100 covers a year, one for each prosthetic hand. The cover hides the palm face of the aluminium drive plate near the fingers, where lightening slots would otherwise show and collect fluff. It carries no load.

Datum, mm: x across, z fingerward. The plate's face is flat. Its top edge steps at x -19.3, -6.3 and 15.3, with levels near z 107.5, 113.5, 108.5 and 104 from left to right. The first level tilts 3° and the last 4° with their fingers. The plate spans about x -41 to 38 there, but both sides are rounded to a 6 mm radius: the face is flat from x -33.7 to 30.3 at z 83, and from x -35 to 31.8 at the top. Another frame part lies on the same face up to z 81.

M2 threads are at (-23,90) and (20,88). Two ø3.7 pegs of the palm shell pass through to the plate at (-23.5,98.5) and (20,96). The shell's inside is about 5 mm off the plate at the threads, and that must also take the screw heads. It closes to about 2.4 mm at (-32.5,107.5).

With no load and a stepped outline, this is a thin printed PA12 plate. At 100 a year a mould would not pay, and black powder needs no paint.

The plate is 1.2 mm thick. A rim 1 mm higher runs along the top and both sides and stiffens it; the bottom is left open. With M2 pan heads of 1.6 mm the stack is 2.8 mm, well inside the 5 mm or so available there. The rim stands 2.2 mm off the plate and clears the shell by only about 0.2 mm at the upper left corner. Two printed parts can vary by more than that; if they touch, file that corner of the rim down.

The top follows the drive plate's own steps. The lower edge is at z 83, 2 mm clear of the frame part below. The screw holes are 2.4 mm. The peg holes are 4.4 mm, so the pegs locate in the metal plate and not in the cover.

The model, in OpenSCAD:

```openscad
// Gear cover. The drive plate's face is at y = -7.5; the cover lies on it, toward the palm at -y.

$fn = 96;
eps = 0.01;

// knuckle x, z, splay
INDEX = [-35, 117.5, 3];
MIDDLE = [-13, 123.5, 1];
RING = [9, 118.5, -1];
LITTLE = [32, 114, -4];
LANE_TOP = -10;
LANE_HALF = 6.5;
CHASSIS_FRONT = -7.5;
COVER_SCREWS = [[-23, 90], [20, 88]];
SHELL_PEGS = [[-23.5, 98.5], [20, 96]];
PEG_D = 4;
// the gear cover below its rim
COVER_T = 1.2;
COVER_LEFT = -33;
COVER_RIGHT = 31;
COVER_BOTTOM = 83;
CORNER_R = 2.6;  // inside corners of milled outlines

function xz(p) = [p[0], p[1]];
function unit(v) = v / norm(v);

// (x, z) in the hand of a place in a finger's lane.
function lane(finger, x, z) =
    let (s = finger[2])
    [finger[0] + x * cos(s) - z * sin(s), finger[1] + x * sin(s) + z * cos(s)];

// Height of a point of the hand along a finger's lane.
function lane_z(finger, p) =
    (p[1] - finger[1]) * cos(finger[2]) - (p[0] - finger[0]) * sin(finger[2]);

// Arc of radius r in the corner b between a and c.
function fillet(a, b, c, r) =
    let (
        p = unit(a - b),
        q = unit(c - b),
        k = r / abs(cross(p, q)),
        centre = b + (p + q) * k,
        u = b + p * k * (1 + p * q) - centre,
        v = b + q * k * (1 + p * q) - centre,
        sweep = atan2(cross(u, v), u * v),
        n = ceil($fn * abs(sweep) / 360)
    )
    [for (i = [0 : n])
        let (t = sweep * i / n)
        centre + [u[0] * cos(t) - u[1] * sin(t), u[0] * sin(t) + u[1] * cos(t)]];

// Points through corners; [u, v, r] is a corner filleted to r.
function outline(corners) =
    let (n = len(corners))
    [for (i = [0 : n - 1])
        let (b = corners[i])
        each len(b) == 3
            ? fillet(xz(corners[(i + n - 1) % n]), xz(b), xz(corners[(i + 1) % n]), b[2])
            : [b]];

// The step between two lanes; side is the side of the high lane that it is on.
function lane_step(high, low, side) =
    let (
        top = lane(high, side * LANE_HALF, LANE_TOP),
        drop = (lane_z(low, top) - LANE_TOP) / cos(high[2] - low[2]),
        foot = lane(high, side * LANE_HALF, LANE_TOP - drop),
        corner = [foot[0], foot[1], CORNER_R]
    )
    side > 0 ? [corner, top] : [top, corner];

// The drive plate's stepped top edge between its outer lanes, from the little finger to the index.
knuckle_line = concat(
    lane_step(RING, LITTLE, 1),
    lane_step(MIDDLE, RING, 1),
    lane_step(MIDDLE, INDEX, -1)
);

top = concat(
    [lane(LITTLE, COVER_RIGHT - LITTLE[0], LANE_TOP)],
    knuckle_line,
    [lane(INDEX, COVER_LEFT - INDEX[0], LANE_TOP)]
);

below_rim = [for (p = top) [p[0] + COVER_T * (p[0] < MIDDLE[0] ? 1 : -1), p[1] - COVER_T]];

// Extrudes an (x, z) profile from y toward the palm.
module from_y(y, amount) {
    translate([0, y, 0])
        rotate([90, 0, 0])
            linear_extrude(amount)
                children();
}

module hole(at, d, depth) {
    from_y(CHASSIS_FRONT + eps, depth + eps)
        translate(at)
            circle(d = d);
}

difference() {
    from_y(CHASSIS_FRONT, COVER_T + 1)
        polygon(outline(concat(
            [[COVER_LEFT + 1, COVER_BOTTOM, 3], [COVER_RIGHT - 1, COVER_BOTTOM, 3]],
            top
        )));

    from_y(CHASSIS_FRONT - COVER_T, 2)
        polygon(concat(
            [[COVER_LEFT + 2.5, COVER_BOTTOM - 1], [COVER_RIGHT - 2.5, COVER_BOTTOM - 1]],
            below_rim
        ));

    for (at = COVER_SCREWS) hole(at, 2.4, 4);
    for (at = SHELL_PEGS) hole(at, PEG_D + 0.4, 4);
}
```
